- Holds two copper charging strips on the outside of a steel-bodied vehicle and insulates them from it.
- Strips: 144 x 19 x 5 mm with 3 mm corners, horizontal, centre lines 38 mm apart. Each has three M6 sunk screws, one in the middle and one 57.5 mm to each side.
- The screws pass through to nuts and cable lugs behind the 2 mm body wall, which has 20 mm holes round them.
- Supply: 48 V, 20 A, live only at the charger.
- Spring contacts slide along the strips as the vehicle arrives, so the copper must be the outermost surface.
- The wall can take threaded inserts between the strips.
- It may stand out at most 10 mm from the wall.
- Indoors, 5 to 35 °C. Output: 200 vehicles a year, one each.

Phenolic laminate insulates, stays stiff under clamped screws and needs no mould, so at 200 a year it is milled from 7 mm plate in two set-ups.

The block is 155 x 62 mm, with its outer edges chamfered by 1 mm. Two pockets, 0.4 mm larger than the strips each way, are 4.5 mm deep. The copper therefore stands 0.5 mm proud, and the pocket walls take the contacts' rubbing force off the screws. Under the strips 2.5 mm of laminate remains.

Two M5 screws fix the block to the body. They lie on the centre line, 48 mm to each side of the middle, in counterbores 16 mm wide and 4.5 deep. A 1 mm washer and a button head fill 3.75 mm of that, so these heads, which touch the body, stay 0.75 mm below the face, out of the contacts' reach. At the narrowest, 1.3 mm of laminate stands between counterbore and pocket.

CAD program (CadQuery, mm):

```python
"""Charge insulator."""

import cadquery as cq


def moved(points, origin):
    return [(origin[0] + x, origin[1] + y) for x, y in points]


CLEAR = {3: 3.4, 4: 4.5, 5: 5.5, 6: 6.6, 8: 9, 10: 11, 12: 13.5}
CHARGE_W = 155
CHARGE_H = 62
CHARGE_T = 7
STRIP_L, STRIP_W, STRIP_T, STRIP_R, STRIP_PROUD = 144, 19, 5, 3, 0.5
STRIP_ROWS, STRIP_HOLES = [(0, 19), (0, -19)], [(-57.5, 0), (0, 0), (57.5, 0)]
STRIP_SCREWS = [p for row in STRIP_ROWS for p in moved(STRIP_HOLES, row)]
CHARGE_SCREWS, CHARGE_BORE, CHARGE_BORE_DEPTH, CHARGE_CHAMFER = [(-48, 0), (48, 0)], 16, 4.5, 1


def make_charge_insulator():
    strips = (
        cq.Sketch()
        .push(STRIP_ROWS)
        .rect(STRIP_L + 0.4, STRIP_W + 0.4)
        .reset()
        .vertices()
        .fillet(STRIP_R + 0.2)
    )
    return (
        cq.Workplane("XY")
        .box(CHARGE_W, CHARGE_H, CHARGE_T, centered=(True, True, False))
        .edges("|Z")
        .fillet(3)
        .faces(">Z")
        .edges()
        .chamfer(CHARGE_CHAMFER)
        .faces(">Z")
        .workplane(origin=(0, 0, CHARGE_T))
        .placeSketch(strips)
        .cutBlind(STRIP_PROUD - STRIP_T)
        .faces(">Z")
        .workplane(origin=(0, 0, CHARGE_T))
        .pushPoints(STRIP_SCREWS)
        .hole(CLEAR[6])
        .faces(">Z")
        .workplane(origin=(0, 0, CHARGE_T))
        .pushPoints(CHARGE_SCREWS)
        .cboreHole(CLEAR[5], CHARGE_BORE, CHARGE_BORE_DEPTH)
    )


result = make_charge_insulator()
```
